Background: when a server slides out of its rack, the moving end of its cable arm travels with it, on this piece at the slide's tail. The same piece serves left and right.

Interfaces, with x rearward from the front post, y from mid-height and z toward the server:
- It hangs under the inner member's web, face at z 10.6, on two 3 mm rivets at x 668 and 710, y 0. The flat there is 20.7 mm wide, and a bead 4.2 mm wide and 0.6 mm deep stands down from it between x 675 and 703. That member ends at x 718.
- The server's wall, at z 11.8, may reach back to x 750.
- The arm's clip is guided between two faces 23 mm apart at x 755 to 777. It grips a tongue 23 mm wide and 1.5 mm thick, upper face at z 14.6, ending at x 817, with an 11 x 4 mm slot at x 807.
- Sliding, it passes between lips 29.2 mm apart at z 9.25.
- Load 20 N; 100,000 a year.

A single strip of 1.5 mm S355 reaches from the rivets to the tongue, stamped in a progressive die, tumbled and zinc plated. It is symmetrical about its length, so one die serves both sides.

The tang is 19.6 mm wide to lie on the flat of the web, and a 28 x 5 mm slot clears the bead. With 20 N at x 807, the rear rivet takes 20 x 139 / 42 = 66 N.

Behind the inner member the strip is on its own, so a rib 1 mm high stiffens it there. The rib tops out at z 11.6, just under the server's wall.

Two ears, 22 mm long, fold up to guide the clip. Their outer faces are 26 mm apart, and the rounded bends keep them about 2.1 mm from the lips as they pass. The ears start at x 755, behind the server.

After the ears the strip steps up 4 mm to the tongue's level and widens to 23 mm.

The part in OpenSCAD (millimetres):

```openscad
// Cable arm carrier. The cable arm's clip slides over the raised pad and between the ears.

$fn = 96;
eps = 0.01;

INNER_T = 1.2;
TOP_Z = 11.8;
INNER_UNDER = TOP_Z - INNER_T;
INNER_END = 718;
// sunk, so that the server lies flat on the web
INNER_RIB_AT = [689, 0];
INNER_RIB_L = 26;
INNER_RIB_W = 3;
RIVET = 3;
HOLE_PLAY = 0.1;
CARRIER_RIVETS = [[668, 0], [710, 0]];
MOUNT_T = 1.5;
CARRIER_X = 661;
CARRIER_END = 817;
CARRIER_W = 19.6;
// the ears pass between the intermediate member's lips
EAR_X = 766;
EAR_W = 22;
EAR_Y = 11.5;
EAR_H = 8;
PAD_X = 789;
PAD_RISE = 4;
PAD_SLOT_X = 807;
PAD_SLOT = [11, 4];
CARRIER_HOLES_X = [724, 755, 766];
CARRIER_HOLE = 3.5;
CARRIER_RIB_AT = [740, 0];
CARRIER_RIB_L = 17;
CARRIER_RIB_W = 4;
CARRIER_RIB_H = 1;

under = INNER_UNDER - MOUNT_T;
tang = CARRIER_W / 2;
neck_x = EAR_X - EAR_W / 2 - 3;
side = [
    [CARRIER_X, tang], [INNER_END + 1, tang], [INNER_END + 12, EAR_Y],
    [neck_x - 4, EAR_Y], [neck_x, tang], [EAR_X, tang]
];
pad_l = CARRIER_END - PAD_X - PAD_RISE - 2;

function arc(c, r, from, to, n = 12) =
    [for (i = [0:n]) let (a = from + (to - from) * i / n) c + r * [cos(a), sin(a)]];

function unit(v) = v / norm(v);

// The arc that rounds the corner p between its neighbours a and b.
function corner(a, p, b, r, n = 12) =
    let (
        u = unit(a - p),
        v = unit(b - p),
        half = acos(u * v) / 2,
        c = p + unit(u + v) * r / sin(half),
        start = p + u * r / tan(half) - c,
        from = atan2(start.y, start.x),
        turn = sign(cross(p - a, b - p)) * (180 - 2 * half)
    )
    arc(c, r, from, from + turn, n);

function rounded(points, r) =
    let (n = len(points))
    [for (i = [0:n - 1])
        each corner(points[(i + n - 1) % n], points[i], points[(i + 1) % n], r)];

module slot(at, length, width) {
    translate(at)
        linear_extrude(2 * TOP_Z)
            hull()
                for (s = [-1, 1])
                    translate([s * (length - width) / 2, 0]) circle(d = width);
}

module holes(points, d) {
    for (p = points)
        translate(p) cylinder(d = d, h = 2 * TOP_Z);
}

// An embossed rib that stands on the face at z, its foot sunk by eps.
module rib(z, at, l, w, h) {
    translate([at.x, at.y, z - eps])
        hull()
            for (s = [-1, 1])
                translate([s * (l - w) / 2, 0, 0])
                    cylinder(r1 = w / 2 + h + eps, r2 = w / 2, h = h + eps);
}

// A rectangle that stands on the x axis, with its two lower corners rounded.
module round_bottom(w, h, r) {
    polygon(concat(
        [[w / 2, h], [-w / 2, h]],
        arc([r - w / 2, r], r, 180, 270, 24),
        arc([w / 2 - r, r], r, 270, 360, 24)
    ));
}

// ears: a channel with bent corners
module ears() {
    h = EAR_H + MOUNT_T / 2;
    translate([EAR_X, 0, 0])
        intersection() {
            rotate([90, 0, 90])
                linear_extrude(EAR_W, center = true)
                    difference() {
                        round_bottom(2 * (EAR_Y + MOUNT_T), h, 2 * MOUNT_T);
                        translate([0, MOUNT_T])
                            round_bottom(2 * EAR_Y, EAR_H, MOUNT_T);
                    }
            translate([0, 0, h])
                rotate([90, 0, 0])
                    linear_extrude(2 * (EAR_Y + MOUNT_T + 1), center = true)
                        mirror([0, 1])
                            round_bottom(EAR_W, h + 1, EAR_H - 2.5);
        }
}

module flat() {
    linear_extrude(MOUNT_T)
        polygon(rounded(concat(
            [for (p = side) [p.x, -p.y]],
            [for (i = [len(side) - 1:-1:0]) side[i]]
        ), 2));
}

// step up to the pad, bent at 45 degrees
module step() {
    bend = 1.5 * MOUNT_T * tan(45 / 2);
    foot = [PAD_X - bend, 2 * MOUNT_T];
    head = [PAD_X + PAD_RISE + bend, PAD_RISE - MOUNT_T];
    rotate([90, 0, 0])
        linear_extrude(2 * tang, center = true)
            polygon(concat(
                [[EAR_X, 0]],
                arc(foot, 2 * MOUNT_T, 270, 315),
                arc(head, MOUNT_T, 135, 90),
                [[PAD_SLOT_X, PAD_RISE], [PAD_SLOT_X, PAD_RISE + MOUNT_T]],
                arc(head, 2 * MOUNT_T, 90, 135),
                arc(foot, MOUNT_T, 315, 270),
                [[EAR_X, MOUNT_T]]
            ));
}

module pad() {
    translate([CARRIER_END - pad_l / 2, 0, PAD_RISE])
        linear_extrude(MOUNT_T)
            offset(r = 2.5) offset(delta = -2.5)
                square([pad_l, 2 * EAR_Y], center = true);
}

module carrier() {
    difference() {
        union() {
            difference() {
                translate([0, 0, under]) {
                    ears();
                    flat();
                    step();
                    pad();
                }
                slot([PAD_SLOT_X, 0], PAD_SLOT[0], PAD_SLOT[1]);
                slot(INNER_RIB_AT, INNER_RIB_L + 2, INNER_RIB_W + 2);
                holes(CARRIER_RIVETS, RIVET + HOLE_PLAY);
                holes([for (x = CARRIER_HOLES_X) [x, 0]], CARRIER_HOLE);
            }
            rib(INNER_UNDER, CARRIER_RIB_AT, CARRIER_RIB_L, CARRIER_RIB_W, CARRIER_RIB_H);
        }
        rib(under, CARRIER_RIB_AT, CARRIER_RIB_L, CARRIER_RIB_W, CARRIER_RIB_H);
    }
}

carrier();
```
